- Base of a towing head. It joins the head's two upright cheeks to a turntable bearing.
- Datum: the turning axis and the top face of the bearing's inner ring, which is 70 mm across with six M6 threads on a 52 mm circle.
- Cheeks: 10 mm thick, inner faces 31 mm each side, standing 7 mm above the datum from 60 mm ahead to 82 mm behind.
- A fixed rim, 52 to 61 mm in radius, lies 2 mm below the datum. An M8 screw head must hang down to meet its stops, 59.5 mm ahead; an M12 spring plunger must press on it 56.5 mm behind.
- An M4 spring anchor sits 38 mm ahead and 23 mm to the right, seen from the front. A cable with a 24 mm grommet passes through the centre.
- Load: 441 N down and 220 N m fore and aft.
- The head's skirt, 118 mm wide inside, hangs just above, and comes down round the base when the head tips forward.
- Outdoors; 50 a year.

The 220 N m decides how it is held. On a 52 mm circle the worst of six screws sees 2 × 220 / (6 × 0.026) = 2.8 kN, about 140 MPa in an M6, so six are enough.

I mill it from 6061 plate on both sides. The floor is 8 mm thick, which gives the M12 plunger more than four turns of thread. A recess 1 mm deep and 70.2 mm across underneath fits over the bearing ring and centres the head. It also leaves the plinth 1 mm clear of the fixed rim.

The cheeks stand on the floor, each held by four countersunk M5 screws from below, two near each end, where they resist the fore-and-aft moment best. Their flush heads pass over the rim. The stop screw has a plain 8.2 mm hole.

The outline is 114 by 174 mm, set 7 mm rearward, and leaves the skirt 2 mm a side. A 3 mm wall, 19 mm high, runs round the edge.

The part in CadQuery (millimetres):

```python
"""Plinth. The top face of the bearing's inner ring lies at z = 260. Ahead is -y; +x is to the right, seen from the front."""

import cadquery as cq

SIDES = (-1, 1)
SLEW_INNER_PCR = 26
SLEW_SPLIT = 35
STOP_SCREW_R = 59.5
DETENT_R = 56.5
PLINTH_SIZE, PLINTH_Z, PLINTH_FLOOR, PLINTH_SHIFT, PLINTH_CORNER, PLINTH_WALL = (114, 174), (259, 286), 267, 7, 14, 3
CHEEK_X = 31
CHEEK_T = 10
CHEEK_SCREWS = (-52, -38, 58, 72)
LEVELLER = (23, -38)
CLEAR = {3: 3.4, 4: 4.5, 5: 5.5, 6: 6.6, 8: 9, 10: 10.5}


def rounded(size, corner, z, height):
    return (
        cq.Workplane("XY", origin=(0, PLINTH_SHIFT, z))
        .rect(*size)
        .extrude(height)
        .edges("|Z")
        .fillet(corner)
    )


def less(size, by):
    return size[0] - 2 * by, size[1] - 2 * by


def sunk(body, d):
    """Clearance hole for an ISO 10642 screw."""
    return body.cskHole(CLEAR[d], round(2.24 * d + 0.05, 1), 90)


SLEW_TOP = PLINTH_Z[0] + 1
CHEEK_PLACES = [(s * (CHEEK_X + CHEEK_T / 2), y) for s in SIDES for y in CHEEK_SCREWS]
PLINTH_CABLE = 24


def plinth_pocket():
    return rounded(less(PLINTH_SIZE, PLINTH_WALL), PLINTH_CORNER - PLINTH_WALL, PLINTH_FLOOR, 30)


bottom = cq.Workplane("XY", origin=(0, 0, PLINTH_Z[0]))
floor = cq.Workplane("XY", origin=(0, 0, PLINTH_FLOOR))
underside = cq.Workplane(cq.Plane(origin=(0, 0, PLINTH_Z[0]), xDir=(-1, 0, 0), normal=(0, 0, -1)))

part = (
    rounded(PLINTH_SIZE, PLINTH_CORNER, PLINTH_Z[0], PLINTH_Z[1] - PLINTH_Z[0])
    .cut(plinth_pocket())
    .cut(bottom.circle(SLEW_SPLIT + 0.1).extrude(SLEW_TOP - PLINTH_Z[0]))
    .copyWorkplane(floor)
    .pushPoints([(0, 0)])
    .hole(PLINTH_CABLE)
    .polarArray(SLEW_INNER_PCR, 30, 360, 6)
    .hole(CLEAR[6])
    .pushPoints([(0, -STOP_SCREW_R)])
    .hole(8.2)
    .pushPoints([(0, DETENT_R)])
    .hole(12)
    .pushPoints([LEVELLER])
    .hole(4)
)

result = sunk(part.copyWorkplane(underside).pushPoints(CHEEK_PLACES), 5)
```
